Our alternator carries its voltage regulator on the side of its rear housing. Design the regulator's case, for 20,000 a year.

The housing's wall there is a 1° cone, 57.0 mm in radius at the case's middle and narrower toward the rear. A pad on it, 0.5 mm high, spans 47° round the axis. Two M4 screws enter radially, 30° to each side of the middle. The wall is free for 23 mm forward of the middle and 22 mm behind. On one side the root of the housing's foot begins 38.5° round from the middle. Nothing may pass 90 mm from the shaft's axis.

Inside go a board of 28 × 42 mm and two TO-220 thyristors, held by M3 screws 23 mm apart, 11.7 mm behind the middle. Their tabs are the board's earth, which returns through the case to the housing. All is potted. A 3 mm LED must show outside. Three leads leave rearward through a grommet with a 7.5 mm neck and a 2 mm groove.

Expect 10 g of vibration, 65 °C air and at most 14 V × 0.2 A = 2.8 W.

Since the case is the board's earth, it must be metal and bare where it touches tabs, screws and housing. Die-cast A380 does that, and gives the curved underside without milling.

The case is a box open toward the housing. It is filled with potting while it lies on its back, and the housing then covers the opening. Its underside follows the cone and is relieved for the pad, so it can't rock under vibration.

Two ears, 3.3 mm thick, take the M4 screws. Between them runs a 2 mm flange. The housing's foot limits their length: its root begins at 57.0 × sin 38.5° = 35.5 mm from the case's middle. An ear of 36.4 mm would land on it by 0.9 mm, and the case couldn't seat. Both ears therefore end at 35 mm, which leaves a gap of 0.5 mm.

The roof is 2 mm thick, but 3.2 mm under the thyristors, where the M3 screws are countersunk from outside. The fin above them is broken there, so that a driver reaches them.

Seven low fins cross the top, and the two outermost form the end walls. At the grommet the wall is close to 2 mm, which suits its groove. A second, 3 mm hole at the other end is a spare. It lies below the potting's level, so a silicone plug closes it before the potting is poured.

The fins' corners reach 82 mm from the axis, inside the 90 allowed.

The part in CadQuery (millimetres):

```python
"""Regulator case. z points outward from the shaft's axis, and x forward from the case's middle.

Only RIM_FACE, PARTING, REG_Z and the z of body_r run along the shaft, rearward from the middle of the stator.
"""

import cadquery as cq
from math import radians, sqrt, tan

DRAFT, CORE_DRAFT, RIB_DRAFT = 1, 1.5, 3
STOCK = 0.5  # left on the castings where they are machined
RIM_FACE = 8.75
BODY_R = 57.6
PARTING = RIM_FACE - STOCK
ROOM_R = BODY_R - 2.3
EDGE_R = 0.8
PAD_H = 0.5
REG_Z = 40.2
CASE_BASE, CASE_TOP, CASE_TOP_W, CASE_BASE_W = 50, 76, 49.4, 53
FINS, FIN_PITCH, FIN_H, FIN_TOP_T, FIN_BASE_T = 7, 5.85, 1.5, 1.4, 3
FIN_GAP, FIN_GAP_PITCH, CLAMP_GAP = 5.5, 15.25, 6.2
FLANGE_L, FLANGE_W, FLANGE_T = 41.4, 55, 2
EAR_W = 14
EAR_TIP = 35  # 0.5 short of the root of the housing's foot
EAR_T = 3.3
EAR_SPREAD = 30
EAR_SEAT = 60
EAR_SEAT_D = 7.5
CEILING, CASE_ROOM_L, CASE_ROOM_W = 74, 33, 45.6
CLAMP_X = -2 * FIN_PITCH
CLAMP_Y = 11.5
CLAMP_SINK_D = 6
TAB_SEAT = 72.8
TAB_W = 10.2
TAB_FRONT = 12.7
LED_AT = (3, 2.6)
LED_HOLE = 3.1
GROMMET_AT = (-17.7, -2.8, 65)
GROMMET_HOLE = 7.5
GROMMET_GROOVE = 2
PLUG_AT = (18.6, -18.5, 66)
PLUG_HOLE, PLUG_L = 3, 3
CLEAR = {3: 3.4, 4: 4.5}


def slope(angle):
    return tan(radians(angle))


def level(z):
    return cq.Workplane("XY", origin=(0, 0, z))


def body_r(z):
    """Outside radius of a housing's drafted wall."""
    return BODY_R - (z - PARTING) * slope(DRAFT)


def bar(plane, points, half):
    """An outline extruded as far as half to both sides of the plane."""
    return cq.Workplane(plane).workplane(offset=-half).polyline(points).close().extrude(2 * half)


def cones(places, z, r0, r1, height):
    """Upright cones that stand on the level z."""
    return level(z).pushPoints(places).eachpoint(cq.Solid.makeCone(r0, r1, height), True)


def saddle(over, x=FLANGE_L / 2 + 1):
    """The rear housing's wall and so much over it, revolved about the regulator's x axis."""
    points = [(-x, 0), (x, 0), (x, body_r(REG_Z - x) + over), (-x, body_r(REG_Z + x) + over)]
    return cq.Workplane("XY").polyline(points).close().revolve(360, (0, 0, 0), (1, 0, 0))


def pad_relief(x=FLANGE_L / 2 + 1):
    """Where the case's underside sits on the housing's pad, as far as x both ways."""
    half = CASE_BASE_W / 2 - 0.5
    wedge = bar("YZ", [(-half, CASE_BASE), (half, CASE_BASE), (0, CASE_BASE + 2 * half)], 2 * x)
    return saddle(PAD_H, x).intersect(wedge)


def frustum(base, top, z1):
    """A block that narrows from the case's base up to z1."""
    front, side = [
        bar(
            plane,
            [(-base[k] / 2, CASE_BASE), (base[k] / 2, CASE_BASE), (top[k] / 2, z1), (-top[k] / 2, z1)],
            CASE_BASE_W,
        )
        for k, plane in enumerate(("XZ", "YZ"))
    ]
    return front.intersect(side).edges("not <Z").fillet(0.5)


def curved_plate(quarter, corner_r, thickness):
    """A plate that lies on the rear housing; quarter: the corners of one quadrant of its plan."""
    half = [*quarter, *[(-x, y) for x, y in reversed(quarter)]]
    points = [*half, *[(-x, -y) for x, y in half]]
    low = sqrt(ROOM_R ** 2 - EAR_TIP ** 2)
    plan = cq.Sketch().polygon([*points, points[0]]).vertices().fillet(corner_r)
    return level(low).placeSketch(plan).extrude(EAR_SEAT + 2 - low, taper=DRAFT).intersect(saddle(thickness))


EAR_PLACES = [
    cq.Location((0, 0, 0), (1, 0, 0), a) * cq.Location((0, 0, EAR_SEAT)) for a in (EAR_SPREAD, -EAR_SPREAD)
]
CLAMP_PLACES = [(CLAMP_X, y) for y in (CLAMP_Y, -CLAMP_Y)]
CLAMP_SINK_H = (CLAMP_SINK_D - CLEAR[3]) / 2


def case_room():
    """The hollow of the regulator's case, with a seat for each trigger thyristor"""
    depth = CEILING - CASE_BASE
    grow = 2 * depth * slope(CORE_DRAFT)
    seats = (
        cq.Workplane("XY")
        .pushPoints([(CLAMP_X + TAB_FRONT - CASE_ROOM_L / 2, y) for y in (CLAMP_Y, -CLAMP_Y)])
        .rect(CASE_ROOM_L, TAB_W + 1)
        .extrude(CEILING + 1 - TAB_SEAT, taper=RIB_DRAFT)
        .rotate((0, 0, 0), (1, 0, 0), 180)
        .translate((0, 0, CEILING + 1))
    )
    plan = cq.Sketch().rect(CASE_ROOM_L + grow, CASE_ROOM_W + grow).vertices().fillet(2)
    return (
        level(CASE_BASE)
        .placeSketch(plan)
        .extrude(depth, taper=CORE_DRAFT)
        .edges(">Z")
        .fillet(EDGE_R)
        .cut(seats)
    )


def case_pin(places, d, z0, z1):
    """The cored holes for the trigger thyristors' screws or the LED."""
    return cones(places, z0, d / 2 + (z1 - z0) * slope(RIB_DRAFT), d / 2, z1 - z0)


def case_casting():
    length = (FINS - 1) * FIN_PITCH
    fin = frustum((FIN_BASE_T, CASE_BASE_W + 2 * FIN_H), (FIN_TOP_T, CASE_TOP_W + 2 * FIN_H), CASE_TOP + FIN_H)
    # the fins run down both sides, but for the middle one, which leaves room for the screws
    fins = (
        cq.Workplane("XY")
        .pushPoints([(k * FIN_PITCH - length / 2, 0) for k in range(FINS) if k != FINS // 2])
        .eachpoint(fin)
    )
    middle_fin = frustum((FIN_BASE_T, CASE_TOP_W), (FIN_TOP_T, CASE_TOP_W - 1.5), CASE_TOP + FIN_H)
    gaps = [(-CLAMP_X, k * FIN_GAP_PITCH) for k in (-1, 0, 1)]
    return (
        frustum((length, CASE_BASE_W), (length, CASE_TOP_W), CASE_TOP)
        .union(fins)
        .union(middle_fin)
        # breaks in two fins, for the screws of two thyristors or of three
        .cut(cones(gaps, CASE_TOP, FIN_GAP / 2, FIN_GAP / 2 + 0.2, FIN_H + 1))
        .cut(cones(CLAMP_PLACES, CASE_TOP, CLAMP_GAP / 2, CLAMP_GAP / 2 + 0.2, FIN_H + 1))
        # flange and ears
        .union(curved_plate([(FLANGE_L / 2, FLANGE_W / 2), (EAR_W / 2, EAR_TIP)], 3, FLANGE_T))
        .union(curved_plate([(EAR_W / 2, EAR_TIP - 0.3)], 1.5, EAR_T))
        .cut(saddle(0))
        .cut(pad_relief())
        .cut(case_room())
        .cut(case_pin(CLAMP_PLACES, CLEAR[3], TAB_SEAT, CASE_TOP - CLAMP_SINK_H))
        .cut(case_pin([LED_AT], LED_HOLE, CEILING, CASE_TOP))
        # seats for the heads of the screws
        .cut(cones(EAR_PLACES, 0, EAR_SEAT_D / 2, EAR_SEAT_D / 2 + 0.8, 0.8))
        # for ISO 7046 M3
        .cut(cones(CLAMP_PLACES, CASE_TOP - CLAMP_SINK_H, CLEAR[3] / 2, CLAMP_SINK_D / 2, CLAMP_SINK_H))
    )


ear_holes = (
    cq.Workplane("XY")
    .pushPoints(EAR_PLACES)
    .eachpoint(cq.Workplane("XY").cylinder(2 * EAR_T + 1, CLEAR[4] / 2))
)
grommet_hole = (
    cq.Workplane("YZ", origin=GROMMET_AT)
    .workplane(offset=-GROMMET_GROOVE)
    .circle(GROMMET_HOLE / 2)
    .extrude(2 * GROMMET_GROOVE)
)
# square to the flank of the last fin
plug_plane = cq.Plane(
    origin=PLUG_AT,
    xDir=(0, 1, 0),
    normal=(CASE_TOP + FIN_H - CASE_BASE, 0, (FIN_BASE_T - FIN_TOP_T) / 2),
)
plug_hole = cq.Workplane(plug_plane).circle(PLUG_HOLE / 2).extrude(-PLUG_L)

result = case_casting().cut(ear_holes).cut(grommet_hole).cut(plug_hole)
```
